Carries the right drive wheel of a floor vehicle and houses its gears. Datum: axle line at the arm's inner face; x forward, z up, y outward.
- Motor, inner face: pilot 49.96 x 3, flange 80, four M4 threads on a 68 circle at 45°.
- Ring gear: 56.06 outside, from y 7 to 18, clocked by a 3 mm pin at x 28.
- Bearing housing: pilot 55.96 from y 18.1, flange seated at y 22, same four screws.
- Pivot: x 160, z −28; two bushes 12 outside with 1 mm flanges, in a 24.2 fork centred on y 11, whose roof is at z −10 from x 145 to 175.
- Tie bar: 25 wide, underside z −7, M5 screws at x 108 and 122, y 11, reaching 10 deep.
- Spring: 20 across, seat at x −68, y 11, z 6, round an 8 mm guide. Stops at z ±13.5.
- Base plate: top at z −38, open within x ±55.
- Loads: 300 N at the wheel, 210 N at the spring end; 7 N m drive torque. Swing 1.8° each way.
- Grease inside, dust outside.
- 400 a year.

Lever and gear case are one piece, so the gears' seats and the pivot stay true to each other. It is milled from 25 mm flat bar of 6061-T6, with both faces cut to leave 22; at 400 a year no casting tool is called for.

One stepped bore does the locating: 50 mm for the motor's pilot, then 56 from y 7 outward. The ring gear is pressed against that shoulder, and the bearing housing centres in the same 56 bore. Both mouths are chamfered 0.5 as lead-ins. The four screws pass right through, so they clamp housing, arm and motor together.

The beam's top is flat at z −7 to seat the tie bar. A 9 mm boss radius at the pivot leaves 1 mm over the base plate.

The tongue is 12 mm thick. With 210 N about 28 mm from its root, it sees 5,900 N mm on 528 mm³, or 11 MPa. Its hole is 11.5 mm, because the tail moves 0.9 mm fore and aft and tilts as it swings round the 8 mm guide.

CAD program (CadQuery, mm):

```python
"""Right swing arm. The origin is on the axle line at the inner face; here x points forward, y up and z outward, so the brief's y is z here and its z is y."""

from math import asin, cos, degrees, hypot, radians, sin, sqrt, tan
import cadquery as cq

CLEAR = {2.5: 2.9, 3: 3.4, 4: 4.5, 5: 5.5, 6: 6.6}
PITCH = {2.5: 0.45, 3: 0.5, 4: 0.7, 5: 0.8, 6: 1}
LEAD_IN = 0.5
PRESS = 0.04
WHEEL_D = 120
AXLE_Z = WHEEL_D / 2
ARM_T = 22
FLANGE_D, FLANGE_PCD = 80, 68
PIVOT_X = 160
PIVOT_Z = 32
PIVOT_BOSS_R = 9
BEAM_RAKE, BEAM_SLOPE = 3, 20  # the arm's lower edge and its nose, as they rise from the boss
TIE_X = 115
TIE_Z = 53
TIE_SCREW_X = 7
TIE_THREAD = (5, 12)
BUSH_D = 12
SPRING_X, TONGUE_END, TONGUE_T, TONGUE_HOLE = -68, -80, 12, 11.5
RING_D = 56
RING_Z = 7
RING_PIN_D = 3
MOTOR_PILOT_D = 50


def polar(r, angle):
    return (r * cos(radians(angle)), r * sin(radians(angle)))


def circle_of(d, count, start=0):
    return [polar(d / 2, start + 360 * k / count) for k in range(count)]


def turned(*corners):
    """A turned piece about z, from the corners (diameter, z) of its half section."""
    return cq.Workplane("XZ").polyline([(d / 2, z) for d, z in corners]).close().revolve(360, (0, 0, 0), (0, 1, 0))


def drill_depth(d, depth):
    """How deep the hole is drilled for a thread of this depth."""
    return depth + 3 * PITCH[d]


def tapped(d, depth):
    """A blind tapped hole, down from z = 0."""
    core, deep = d - PITCH[d], drill_depth(d, depth)
    return turned((0, 0), (d, 0), (d, -depth), (core, -depth), (core, -deep), (0, -deep - 0.3 * core))


FLANGE_HOLES = circle_of(FLANGE_PCD, 4, 45)
ARM_PIVOT = (PIVOT_X, AXLE_Z - PIVOT_Z)
TIE_SCREWS_X = (TIE_X - TIE_SCREW_X, TIE_X + TIE_SCREW_X)


def arm_outline():
    """The left arm, whose y points down: gear case, beam to the pivot, and tongue for the spring."""
    top = AXLE_Z - TIE_Z
    belly, nose = (cq.Vector(*ARM_PIVOT) + cq.Vector(*polar(PIVOT_BOSS_R, angle)) for angle in (90 + BEAM_RAKE, BEAM_SLOPE - 90))
    r, half = FLANGE_D / 2, TONGUE_T / 2
    beam_x = sqrt(r**2 - top**2)
    tongue_x = -sqrt(r**2 - half**2)
    belly_offset = belly.dot(cq.Vector(*polar(1, 90 + BEAM_RAKE)))
    belly_root = polar(r, BEAM_RAKE + degrees(asin(belly_offset / r)))
    return (
        cq.Workplane("XY")
        .moveTo(beam_x, top)
        .lineTo(nose.x - (nose.y - top) / tan(radians(BEAM_SLOPE)), top)
        .lineTo(nose.x, nose.y)
        .threePointArc((ARM_PIVOT[0] + PIVOT_BOSS_R, ARM_PIVOT[1]), (belly.x, belly.y))
        .lineTo(*belly_root)
        .threePointArc((0, r), (tongue_x, half))
        .lineTo(TONGUE_END, half)
        .lineTo(TONGUE_END, -half)
        .lineTo(tongue_x, -half)
        .threePointArc((0, -r), (beam_x, top))
        .close()
    )


def make_swing_arm():
    """Lever and gear case in one, for the left wheel."""
    arm = (
        arm_outline()
        .extrude(ARM_T)
        .edges("|Z")
        .filter(lambda e: abs(hypot(e.Center().x, e.Center().y) - FLANGE_D / 2) < 0.01)
        .fillet(10)
        .edges("|Z and <X")
        .fillet(2)
    )
    arm = arm.cut(turned((0, 0), (MOTOR_PILOT_D + 2 * LEAD_IN, 0), (MOTOR_PILOT_D, LEAD_IN), (MOTOR_PILOT_D, RING_Z), (RING_D, RING_Z),
                         (RING_D, ARM_T - LEAD_IN), (RING_D + 2 * LEAD_IN, ARM_T), (0, ARM_T)))
    arm = arm.faces(">Z").workplane(origin=(0, 0, ARM_T)).pushPoints(FLANGE_HOLES).hole(CLEAR[4])
    # the pin that keys the ring is pressed into the shoulder, and lies half in the seat's wall
    arm = arm.cut(cq.Workplane("XY").center(RING_D / 2, 0).circle((RING_PIN_D - PRESS / 2) / 2).extrude(ARM_T))
    bush_bore = turned((0, 0), (BUSH_D + 2 * LEAD_IN, 0), (BUSH_D, LEAD_IN), (BUSH_D, ARM_T - LEAD_IN),
                       (BUSH_D + 2 * LEAD_IN, ARM_T), (0, ARM_T))
    arm = arm.cut(bush_bore.translate((*ARM_PIVOT, 0)))
    arm = arm.cut(cq.Workplane("XZ", origin=(SPRING_X, 0, ARM_T / 2)).circle(TONGUE_HOLE / 2).extrude(TONGUE_T, both=True))
    tie_hole = tapped(*TIE_THREAD).rotate((0, 0, 0), (1, 0, 0), 90)
    for x in TIE_SCREWS_X:
        arm = arm.cut(tie_hole.translate((x, AXLE_Z - TIE_Z, ARM_T / 2)))
    return arm


result = make_swing_arm().mirror("XZ")
```
